Servo drives stand in a row and share a 560 V DC bus. This link joins one drive's post to the next one's, 85 mm away, and carries up to 25 A. The posts are 8 mm square with an M4 screw, a 9 mm washer 1 mm thick and a 3.1 mm head. The other pole's posts lie 19 mm to one side and 12 mm further along, and bare live metal must stay 5.5 mm from the other pole and from earth.

On most posts two links lie one on the other, and an earthed front plate is 14.5 mm above the posts. When a drive is changed, its own screws come out, but those of the neighbour should only be slackened. Each machine has twelve, so 1800 a year. Two of the twelve join the first drive to the bus supply, whose posts are like a drive's but only 84.5 mm away.

A flat strip of copper does this, laser cut, tinned, and coated with epoxy between its ends.

Thickness comes from the room under the front plate: 14.5 mm less washer, head and 5.5 mm of clearance leaves 4.9 mm for two links. At 2 mm each the screw head stays 6.4 mm from the plate. At 10 mm wide the two poles are 9 mm apart.

Both ends are open forks with 4.5 mm slots. With its own screw out, the link slides lengthwise from under the neighbour's slackened one, so that screw and washer stay on their post. The slots go 0.5 mm deeper than the screws need, to take up errors in the drives' spacing and the 0.5 mm by which the bus supply's posts are nearer.

The forks are the weakest section: 2 × 2.75 × 2 mm = 11 mm², or 2.3 A/mm² at 25 A. The strip is 95 mm long, 5 mm past each screw's centre, with corners rounded to 1 mm.

The model, in FreeCAD:

```python
"""Bus bar. A link from one module to the next. Its ends are forks: it slides out from under the neighbour's slackened screw."""

import FreeCAD as App
import Part
from FreeCAD import Vector

DRIVE_PITCH = 85
BUS_BAR = (10, 2)
FORK_PLAY = 0.5
CLEAR = {3: 3.4, 4: 4.5, 5: 5.5, 6: 6.6, 8: 9, 10: 11}  # ISO 273


def slot(length, width, height, x):
    """An upright slot along x, centred at the given x."""
    r = width / 2
    x1, x2 = x - length / 2 + r, x + length / 2 - r
    a, b, c, d = Vector(x1, -r, 0), Vector(x2, -r, 0), Vector(x2, r, 0), Vector(x1, r, 0)
    wire = Part.Wire([
        Part.LineSegment(a, b).toShape(),
        Part.Arc(b, Vector(x2 + r, 0, 0), c).toShape(),
        Part.LineSegment(c, d).toShape(),
        Part.Arc(d, Vector(x1 - r, 0, 0), a).toShape(),
    ])
    return Part.Face(wire).extrude(Vector(0, 0, height))


w, t = BUS_BAR
length = DRIVE_PITCH + w
bar = Part.makeBox(length, w, t, Vector(-length / 2, -w / 2, 0))
bar = bar.makeFillet(1, [e for e in bar.Edges if e.BoundBox.ZLength > t / 2])
for x in (-length / 2, length / 2):
    bar = bar.cut(slot(w + CLEAR[4] + 2 * FORK_PLAY, CLEAR[4], t, x))

result = bar
Part.show(result)
```
